A 0.7 kg quadcopter lands on this plate, which also closes its body and carries the video transmitter. With the datum at the aircraft's centre and y toward the tail, it is screwed up to M2-threaded posts at (±12.5, ±50.5) mm, through frames lying on it, and at (±6, -35). The transmitter stands on its upper face, 29 mm square with M2 threads at (±12.75, ±12.75), and gives off up to 8 W. Screw heads on the neighbouring frames hang 1.3 mm below the plane of that upper face and mustn't touch the ground. The plate comes off for every repair inside the body, and 400 a year are needed.

Ground clearance sets the thickness. The neighbours' screw heads hang 1.3 mm down, so a 2 mm plate keeps them 0.7 mm off the floor. Its own ten screws are countersunk from below, which leaves a flat landing face.

Phenolic laminate is light, insulates, and is easily routed from sheet with the sinks on one face. The outline is 109 mm long and 32 mm wide, just enough to take in the posts.

Round the transmitter it widens to 37 mm. The countersinks there reach x = 15 mm, so the wider part leaves 3.5 mm of edge where the narrow width would leave 1 mm. Three slots of 18 x 3 mm under the transmitter let air reach its case. They lie 6 mm apart, with 3 mm webs between them.

The part in CadQuery (millimetres):

```python
"""Belly plate. Drawn with its countersunk face up; it is fitted turned over."""

import math
import cadquery as cq

BELLY_T = 2
INNER_POST = (12.5, 50.5)
BODY_POST = (6, -35)
M2_CLEAR = 2.2
M2_SINK = 4.5
STACK_PITCH = 25.5  # whoop board pattern, 25.5 square, M2
STACK_R = STACK_PITCH / math.sqrt(2)
BELLY_HALF, BELLY_END, BELLY_WIDE_HALF, BELLY_WIDE_Y, BELLY_TAPER = 16, 54.5, 18.5, 16, 6
VENT_L, VENT_W, VENT_PITCH = 18, 3, 6  # under the video transmitter
SIDES = (1, -1)


def polar(radius, angle):
    return radius * math.cos(math.radians(angle)), radius * math.sin(math.radians(angle))


def pair(point):
    """A place and its mirror image across the middle of the aircraft."""
    return [(side * point[0], point[1]) for side in SIDES]


INNER_POSTS = [(x, end * y) for end in (-1, 1) for x, y in pair(INNER_POST)]
VIDEO_HOLES = [polar(STACK_R, angle) for angle in range(45, 360, 90)]
BELLY_SINKS = INNER_POSTS + pair(BODY_POST) + VIDEO_HOLES

half = [(BELLY_HALF, BELLY_END), (BELLY_HALF, BELLY_WIDE_Y + BELLY_TAPER), (BELLY_WIDE_HALF, BELLY_WIDE_Y)]
side = [(x, -y) for x, y in half] + half[::-1]
outline = side + [(-x, y) for x, y in reversed(side)]

plate = cq.Workplane("XY").polyline(outline).close().extrude(BELLY_T)

# the corners of the wide middle, then those of the ends
middle = cq.selectors.BoxSelector((-20, -30, -1), (20, 30, BELLY_T + 1))
plate = plate.edges("|Z").edges(middle).fillet(6)
plate = plate.edges("|Z").edges(">Y or <Y").fillet(3)

result = (
    plate.faces(">Z")
    .workplane(origin=(0, 0, BELLY_T))
    .rarray(VENT_PITCH, 1, 3, 1)
    .slot2D(VENT_L, VENT_W, 90)
    .cutThruAll()
    .faces(">Z")
    .workplane(origin=(0, 0, BELLY_T))
    .pushPoints(BELLY_SINKS)
    .cskHole(M2_CLEAR, M2_SINK, 90)
)
```
